- Turns a robot's forearm through a rear link.
- Datum: the shoulder axis; X points to the link's pin, z = 0 is that pin's middle.
- Reducer carrier at z = 170: pilot 165 x 6, nine M16 and a 12 mm dowel on 105 radius.
- Old grease leaves the carrier by an 8 mm hole on that radius, at 100 degrees; the joint must hold grease. A 6 mm hole for the mastering gauge looks outward at 57 degrees, z = 155.
- Bearing ring, 140 outside, from z = 110 to 150; it must slide axially. Its 110 mm journal enters from below, and the journal's flange ends at z = -33.
- Pin at X = 410: two taper bearings and seals, 95 outside, between fork lugs 106 apart.
- Buffers on M10 studs: 60 mm at (300, -47, 0) facing -111 degrees; 80 mm at radius 142, -68 degrees, z = 20, facing outward; 60 mm at (174, -46, 135) facing 41.5 degrees.
- At the pin: 25 kN across the crank, with up to 67 kN along it near the folded ends.
- Indoors, in dust and splashes. 400 a year.

A long hub, a flat arm and three buffer seats in one piece suit a sand casting. Ductile iron takes the shocks at the stops. The mould parts at z = 0, and the outside leans away from there by at least 1.5 degrees.

The arm is 44 mm thick and 126 mm wide at X = 200. There 25 kN across and 67 kN along it, acting 33 mm off the section's middle, give roughly 90 MPa.

The hub is 270 mm across at the parting and runs from z = -30 to 170, which clears the journal's flange by 3 mm. The bearing seat is bored to 140.02 mm and leaves 6 mm below the ring, so the ring can slide.

The pin's eye is 100 mm wide, 3 mm clear of each lug. Its two seats are 0.04 mm tight on the cups, with an 82 mm land between them.

The buffers on the arm's edge and on the hub's rim sit on milled pads. The third stands on a cast lug.

CAD program (CadQuery, mm):

```python
"""Crank."""

import cadquery as cq
import math

TAIL, TAIL_ANGLE = 410, 168  # forearm tail; the crank is as long
CARRIER_Y = 170
L_RANGE = (-45, 90)
U_RANGE = (-15.5, 120)
DRAFT = 1.5
STOCK = 3
LEAD_IN = 1
SLIP = 0.04
DOWEL_GRIP = 0.02
RING_GRIP = 0.04
TOOLING_D = 7  # holes by which large pieces are screwed down for milling
CORD, GROOVE_W, GROOVE_DEPTH = 2, 3, 1.55  # O-rings of the grease rooms: squeezed 22 %, in grooves filled to 68 %
PILOT_RING = 180
HUB_RING = 235
MASTER_D = 6  # at zero, two reamed holes across each axis line up for the mastering gauge
PITCH = {3: 0.5, 4: 0.7, 5: 0.8, 6: 1, 8: 1.25, 10: 1.5, 12: 1.75, 16: 2, 20: 2.5, 24: 3, 60: 2}
UP = (0, 0, 1)
DOWN = (0, 0, -1)
REAR_BUFFER_AT = (150, 100, -135)
OVERTRAVEL = 0.5
MASTER_TURN = 225
MASTER_Y = 155
TAPER = (60, 95, 23)
SEAT_DEPTH = 34
PIVOT_CORE = 76
PIVOT_LAND = 82
EYE_HALF = 50
HUB_R = 129
JOURNAL, JOURNAL_Z, JOURNAL_FLOAT = (80, 140, 40), 110, 6  # ISO 15 22216, sealed, whose outer ring slides in the crank's hub
HUB_OUTLET, HUB_OUTLET_Y = 100, 130  # old grease leaves a shoulder reducer through its carrier and the hub, at this angle
CRANK_ROWS = [(0, -112, 112, -22, 22, 5), (110, -85, 110, -22, 22, 5), (200, -30, 96, -22, 22, 5), (300, -32, 74, -22, 22, 5), (TAIL, -55, 55, -22, 22, 5)]
CRANK_CORE, CRANK_BUFFER_AT, CRANK_BUFFER_TURN, CRANK_BUFFER = 150, (300, -47), -111, (60, 20)  # the robot's lower arm, which turns on the same axis, meets this buffer squarely at 20 degrees to the crank, half a degree past the controller's limit
LINK_BUFFER_AT, LINK_BUFFER = (142, -68, 20), (80, 50)  # radius, angle and z on the crank's hub: the rear link meets this one when the lower arm stands at 156.5 degrees to the crank, half a degree past the controller's other limit
CRANK_LUG, CRANK_LUG_H = [(70, 48), (188, 72)], 168  # back and height of the lug that carries the crank's rear buffer

# shoulder reducer, RV-450E class
SHOULDER_PILOT = (165, 6)
SHOULDER_BOLT_R = 105  # bolt circle of the carrier
SHOULDER_BOLT_TURNS = (-14, 0, 14)


def polar(r, angle, z=0):
    return cq.Vector(r * math.cos(math.radians(angle)), r * math.sin(math.radians(angle)), z)


def ring(r, count, z=0, first=0):
    return [polar(r, first + 360 * k / count, z) for k in range(count)]


def turn(angle):
    return cq.Location((0, 0, 0), (0, 0, 1), angle)


POST_TURN = 90 - L_RANGE[0] + OVERTRAVEL


def turned(outline):
    """A half section of (radius, z) revolved about Z."""
    return cq.Workplane("XZ").polyline(outline).close().revolve(360, (0, 0, 0), (0, 1, 0))


def disc(d, z0, z1, bore=0):
    return turned([(bore / 2, z0), (d / 2, z0), (d / 2, z1), (bore / 2, z1)])


def rounded_polygon(points, radius):
    return cq.Sketch().polygon([*points, points[0]]).vertices().fillet(radius)


def slab(outline, z0, z1, edge):
    """An outline raised from z0 to z1, with draft from the parting at z = 0 and rounded edges."""
    profile = cq.Workplane("XY").placeSketch(outline)
    part = profile.extrude(z1, taper=DRAFT)
    if z0 == 0:
        return part.edges(">Z").fillet(edge)
    part = part.union(profile.extrude(-z0, taper=DRAFT).mirror("XY"))
    return part.edges(">Z or <Z").fillet(edge)


def boss(d, z0, z1, parting=0, edge=4):
    """A round cast boss along Z, d across at the parting."""
    flank = [(d / 2 - abs(z - parting) * math.tan(math.radians(DRAFT)), z) for z in (z0, *[parting] * (z0 < parting < z1), z1)]
    return (
        turned([(0, z0), *flank, (0, z1)])
        .edges()
        .filter(lambda e: e.geomType() == "CIRCLE" and abs(e.Center().z - parting) > 0.01)
        .fillet(edge)
    )


def face(d, depth):
    """Clears what stands over the spot."""
    return disc(d, 0, depth)


def bore(d, depth):
    """A seat with a lead-in."""
    r = d / 2
    return turned([(0, 0), (r + LEAD_IN, 0), (r, -LEAD_IN), (r, -depth), (0, -depth)])


def drill(d, depth):
    return disc(d, -depth, 1)


def tap(d, depth, fine=0):
    """A threaded hole; fine is its pitch, if it is not the coarse one."""
    r, deep, pitch = d / 2, -depth, fine or PITCH[d]
    core, run_out = r - pitch / 2, deep - 3 * pitch
    return turned([(0, 1), (r, 1), (r, deep), (core, deep), (core, run_out), (0, run_out)])


def groove(inner):
    """A groove for an O-ring."""
    d = inner + CORD
    return disc(d + GROOVE_W, -GROOVE_DEPTH, 1, d - GROOVE_W)


def seats(spots, out):
    """Places on a face that looks toward out."""
    return [cq.Plane(p, None, out).location for p in spots]


def section(x, y0, y1, z0, z1, n, slope):
    """The outline across X at x: y0 to y1 wide at z = 0, z0 to z1 high, n full; both halves lean in by the draft."""
    y, half, edges = (y0 + y1) / 2, (y1 - y0) / 2, []
    for high in (z1, z0):
        lean = min(slope * abs(high), 0.6 * half)
        turns = [k * math.pi / 400 for k in range(401)]
        rise = [abs(math.sin(t)) ** (2 / n) if 0 < k < 400 else 0 for k, t in enumerate(turns)]
        fine = [cq.Vector(x, y + (half - lean * r) * math.copysign(abs(math.cos(t)) ** (2 / n), math.cos(t)), high * r) for t, r in zip(turns, rise)]
        run = [0]
        for a, b in zip(fine, fine[1:]):
            run.append(run[-1] + (b - a).Length)
        points = [fine[0]]
        for k in range(1, 12):
            s = run[-1] * k / 12
            i = max(j for j, length in enumerate(run) if length <= s)
            points.append(fine[i] + (fine[i + 1] - fine[i]) * ((s - run[i]) / (run[i + 1] - run[i])))
        points.append(fine[-1])
        ways = [cq.Vector(0, -lean, way * high).normalized() * (run[-1] / 12) for way in (1, -1)]
        edges.append(cq.Edge.makeSpline(points, tangents=ways, parameters=list(range(13)), scale=False))
    return cq.Wire.assembleEdges(edges)


def even(rows):
    """Rows at even steps, on curves that pass through the given ones and never overshoot them."""
    steps = [math.hypot(b[0] - a[0], max(abs(v - u) for u, v in zip(a[1:5], b[1:5]))) for a, b in zip(rows, rows[1:])]
    rates = [[(v - u) / h for u, v in zip(a, b)] for a, b, h in zip(rows, rows[1:], steps)]
    slopes = [rates[0], *([2 * p * q / (p + q) if p * q > 0 else 0 for p, q in zip(a, b)] for a, b in zip(rates, rates[1:])), rates[-1]]
    out, count = [], min(max(round(sum(steps) / 30), 14), 40)
    for i in range(count):
        s, k = i * sum(steps) / (count - 1), 0
        while k < len(steps) - 1 and s > steps[k]:
            s, k = s - steps[k], k + 1
        t, h = s / steps[k], steps[k]
        out.append([(1 + 2 * t) * (1 - t) ** 2 * a + t * (1 - t) ** 2 * h * p + t * t * (3 - 2 * t) * b + t * t * (t - 1) * h * q for a, b, p, q in zip(rows[k], rows[k + 1], slopes[k], slopes[k + 1])])
    return out


def body(rows):
    """A smooth, drafted solid along X through rows (x, y0, y1, z0, z1, n)."""
    rows = even(rows)
    near = [(rows[max(k - 1, 0)], rows[min(k + 1, len(rows) - 1)]) for k in range(len(rows))]
    steep = [min(math.hypot(1, max(abs(b[1] - a[1]), abs(b[2] - a[2])) / (b[0] - a[0])), 4) for a, b in near]
    return cq.Solid.makeLoft([section(*r, math.tan(math.radians(DRAFT)) * s) for r, s in zip(rows, steep)])


def pivot_eye(x, half, first=1):
    """Seats for two taper roller bearings and their seals, one from each face. The land between is bored with the first seat, and the second is set from it."""
    cuts = {}
    for name, s in (("near", 1), ("far", -1)):
        seat = seats([(x, 0, s * half)], (0, 0, s))
        cuts[f"{name} eye face"] = (face(2 * EYE_HALF + 44, STOCK + 1), seat)
        cuts[f"{name} bearing seat"] = (bore(TAPER[1] - RING_GRIP, SEAT_DEPTH), seat)
    land = seats([(x, 0, first * (half - SEAT_DEPTH))], (0, 0, first))
    return {**cuts, "land": (bore(PIVOT_LAND, 2 * (half - SEAT_DEPTH) + 1), land)}


def hub_face(z, r, angle):
    """The face of a hub, of radius r, that takes a shoulder reducer's carrier; its link stands at that angle when its axis is at zero."""
    centre = seats([(0, 0, z)], UP)
    bolts = [p for t in SHOULDER_BOLT_TURNS for p in ring(SHOULDER_BOLT_R, 3, z, 60 + t)]
    outlet, mark = polar(1, HUB_OUTLET), polar(1, MASTER_TURN - angle)
    mouth = seats([polar(r, HUB_OUTLET, HUB_OUTLET_Y)], outlet)
    return {
        "hub face": (face(2 * HUB_R + 12, STOCK + 1), centre),
        "pilot": (bore(SHOULDER_PILOT[0], SHOULDER_PILOT[1] + 2), centre),
        "inner groove": (groove(PILOT_RING), centre),
        "outer groove": (groove(HUB_RING), centre),
        "carrier screws": (tap(16, 32), seats(bolts, UP)),
        # pressed into the piece that the carrier is bolted to, it lines up the carrier's screw holes
        "carrier dowel": (drill(12 - DOWEL_GRIP, 18), seats([polar(SHOULDER_BOLT_R, 140, z)], UP)),
        "grease passage": (drill(8, CARRIER_Y - HUB_OUTLET_Y + 5), seats([polar(SHOULDER_BOLT_R, HUB_OUTLET, z)], UP)),
        "grease outlet": (tap(10, 12, fine=1), mouth),
        "cross passage": (drill(7, r - SHOULDER_BOLT_R), mouth),
        "mastering hole": (drill(MASTER_D, 11), seats([polar(r, MASTER_TURN - angle, MASTER_Y)], mark)),
    }


PILOT_FLOOR, JOURNAL_CORE = CARRIER_Y - SHOULDER_PILOT[1] - 2, JOURNAL[1] - 2 * STOCK
LINK_BUFFER_PAD = turn(LINK_BUFFER_AT[1]) * cq.Location((LINK_BUFFER_AT[0], 0, 0))
CRANK_BUFFER_PAD = cq.Location((*CRANK_BUFFER_AT, 0)) * turn(CRANK_BUFFER_TURN)
CRANK_LUG_ON = turn(POST_TURN - (TAIL_ANGLE - U_RANGE[0] + OVERTRAVEL))
CRANK_LUG_SEAT = CRANK_LUG_ON * cq.Location((*REAR_BUFFER_AT[:2], -REAR_BUFFER_AT[2])) * cq.Location((0, 0, 0), (1, 0, 0), DRAFT - 90)  # Z looks out of the lug's drafted face
CRANK_CUTS = {
    **hub_face(CARRIER_Y, HUB_R + 3, TAIL_ANGLE),
    **pivot_eye(TAIL, EYE_HALF, first=-1),
    "inner face": (face(CRANK_CORE + 46, STOCK + 1), seats([(0, 0, -30)], DOWN)),
    "register": (bore(CRANK_CORE + 2 * STOCK, 8), seats([(0, 0, -30)], DOWN)),
    "journal seat": (bore(JOURNAL[1] + SLIP / 2, PILOT_FLOOR - JOURNAL_Z + JOURNAL_FLOAT + 1), seats([(0, 0, PILOT_FLOOR)], UP)),
    "link buffer": (tap(10, 22), seats([polar(*LINK_BUFFER_AT)], polar(1, LINK_BUFFER_AT[1]))),
    "buffer": (tap(10, 22), seats([(*CRANK_BUFFER_AT, 0)], polar(1, CRANK_BUFFER_TURN))),
    "rear buffer": (tap(10, 20), [CRANK_LUG_SEAT]),
    "tooling": (drill(TOOLING_D, 64), seats([(175, -5, 32), (175, 65, 32), (285, 0, 32), (285, 45, 32)], UP)),
}


def crank_outside():
    part = (
        cq.Workplane(obj=body(CRANK_ROWS))
        .union(boss(2 * HUB_R + 12, -25, CARRIER_Y + STOCK, edge=3))
        .union(boss(CRANK_CORE + 40, -30 - STOCK, 0, edge=2))
        .union(boss(140, -EYE_HALF - STOCK, EYE_HALF + STOCK, edge=2).translate((TAIL, 0, 0)))
    )
    for pad, half, z in ((LINK_BUFFER_PAD, LINK_BUFFER[0] / 2 + 3, LINK_BUFFER_AT[2]), (CRANK_BUFFER_PAD, CRANK_BUFFER[1] / 2 + 3, 0)) if False else ((LINK_BUFFER_PAD, LINK_BUFFER[0] / 2 + 3, LINK_BUFFER_AT[2]), (CRANK_BUFFER_PAD, CRANK_BUFFER[0] / 2 + 3, 0)):
        outline = rounded_polygon([(-30, -half), (STOCK, -half), (STOCK, half), (-30, half)], 5)
        part = part.union(slab(outline, z - half, z + half, 2).val().moved(pad))
    front = REAR_BUFFER_AT[1] - REAR_BUFFER_AT[2] * math.tan(math.radians(DRAFT))
    outline = rounded_polygon([*CRANK_LUG, (CRANK_LUG[-1][0], front), (CRANK_LUG[0][0], front)], 8)
    return part.union(slab(outline, 0, CRANK_LUG_H, 2).val().moved(CRANK_LUG_ON))


def crank_room():
    step = JOURNAL_Z - JOURNAL_FLOAT
    return boss(CRANK_CORE, -60, step, edge=2).union(boss(JOURNAL_CORE, step, CARRIER_Y + 40, step))


def buffer_clearance(width):
    return cq.Workplane("XY").box(2 * STOCK, width, 2 * HUB_R, centered=(False, True, True)).val()


part = (
    crank_outside()
    .cut(crank_room())
    .cut(boss(PIVOT_CORE, -EYE_HALF - 30, EYE_HALF + 30).translate((TAIL, 0, 0)))
    .cut(buffer_clearance(2 * LINK_BUFFER[0]).moved(LINK_BUFFER_PAD))
    .cut(buffer_clearance(CRANK_BUFFER[0] + 8).moved(CRANK_BUFFER_PAD))
)
for tool, places in CRANK_CUTS.values():
    for place in places:
        part = part.cut(tool.val().moved(place))

result = part
```
